- Holds a drone's folding arm in its raised position and takes out all play.
- Datum: the axis of an upright M5 stud, and the top face of the hinge block.
- It slides in a pocket in that face: 16 x 16 mm, corners of 3.5, 7.6 deep, centred on the stud.
- A 2 mm plate lies on that face. Its opening round the claw is 18 mm wide, starts 9 mm behind the stud's axis and is open toward the arm.
- The arm's flange stands beside the pocket, its top level with the datum face and its outer face 17 mm from the axis. The outer top edge has a 45 degree bevel, 4.4 high.
- Opened, the claw rises 4.8 mm from the pocket's floor and must clear the flange. A coil spring, 8 mm outside and 12.8 long when open, lifts it.
- A steel collar, 10 mm across, presses down on it with 1 kN. The flange answers with up to 1 kN upward and 0.7 kN outward, about 14 mm from the axis.
- Wet, dirty surroundings; 800 a year.

The claw is a guided block with a nose that reaches over the flange. The block is 15.92 mm square, so it has 0.08 mm of play in its pocket.

The nose ends 20.5 mm from the stud and carries a 45 degree lip that matches the bevel. With the claw raised, the lip's lower edge stands 0.5 mm above the flange. Screwed down, it wedges the arm home before the block meets the pocket's floor.

The nose's root is 4.7 mm thick and 15.9 wide. The flange bends it with about 10 N m, which makes 170 MPa. 7075 bears that with a good margin; 6061 would leave little for a strong hand.

A 9 mm bore, 8 deep, hides the spring. The part is milled from below, where a 90 degree cutter leaves the lip's slope, then faced and chamfered from above.

CAD program (build123d, mm):

```python
"""Lock claw. The origin is on the stud's axis, at the block's underside, which lies 6.8 mm below the hinge block's top face when the claw is down. The nose points to +x."""

import math
from build123d import *

PITCH = {3: 0.5, 4: 0.7, 5: 0.8}
CLEAR = {3: 3.4, 4: 4.5, 5: 5.5}
LEAD_IN = 0.5
FORK_FACE = 1
KNOB_X = -11
SPARE_TURNS = 1
POCKET, POCKET_R, CLAW_SUNK = 16, 3.5, 6.8
POCKET_DEPTH = CLAW_SUNK + SPARE_TURNS * PITCH[5]
CLAW_PLAY, CLAW_BLOCK_H, CLAW_H, CLAW_NOSE, CLAW_LIP_Z = 0.08, POCKET_DEPTH + 0.2, 12.5, 20.5, 3.3
WEDGE, WEDGE_H = 45, 4.4  # the lip draws home an arm that is held up to 5 degrees low
SPRING_BORE, SPRING_BORE_DEPTH = 9, 8
FLANGE_T = 5
FLANGE_FRONT = FORK_FACE + FLANGE_T
CUT = Mode.SUBTRACT
UP = (Align.CENTER, Align.CENTER, Align.MIN)


def tan(angle):
    return math.tan(math.radians(angle))


def rod(d, at, way, length, mode=Mode.ADD):
    with Locations(Plane(origin=at, z_dir=way)):
        Cylinder(d / 2, length, align=UP, mode=mode)


def lead_in(d, at, way, size=LEAD_IN):
    with Locations(Plane(origin=at, z_dir=way)):
        Cone(d / 2 + size, d / 2, size, align=UP, mode=CUT)


def lip_x(z):
    """The lip's sloping face, which lies on the flange's bevel when the claw is down."""
    return FLANGE_FRONT - KNOB_X - (z + WEDGE_H - CLAW_SUNK) * tan(WEDGE)


block = POCKET - CLAW_PLAY
with BuildPart() as claw:
    with BuildSketch(Plane.XY.offset(CLAW_LIP_Z)):
        with Locations((-block / 2, 0)):
            RectangleRounded(CLAW_NOSE + block / 2, block, POCKET_R, align=(Align.MIN, Align.CENTER))
    extrude(amount=CLAW_H - CLAW_LIP_Z)
    chamfer(claw.faces().sort_by(Axis.Z)[-1].edges(), 1)
    with BuildSketch(Plane.XZ):
        Polygon((0, CLAW_LIP_Z), (lip_x(CLAW_LIP_Z), CLAW_LIP_Z), (lip_x(CLAW_BLOCK_H), CLAW_BLOCK_H), (0, CLAW_BLOCK_H), align=None)
    extrude(amount=block, both=True, mode=CUT)
    with BuildSketch():
        RectangleRounded(block, block, POCKET_R)
    extrude(amount=CLAW_BLOCK_H)
    rod(SPRING_BORE, (0, 0, 0), (0, 0, 1), SPRING_BORE_DEPTH, CUT)
    lead_in(SPRING_BORE, (0, 0, 0), (0, 0, 1))
    rod(CLEAR[5], (0, 0, 0), (0, 0, 1), CLAW_H, CUT)

result = claw.part
```
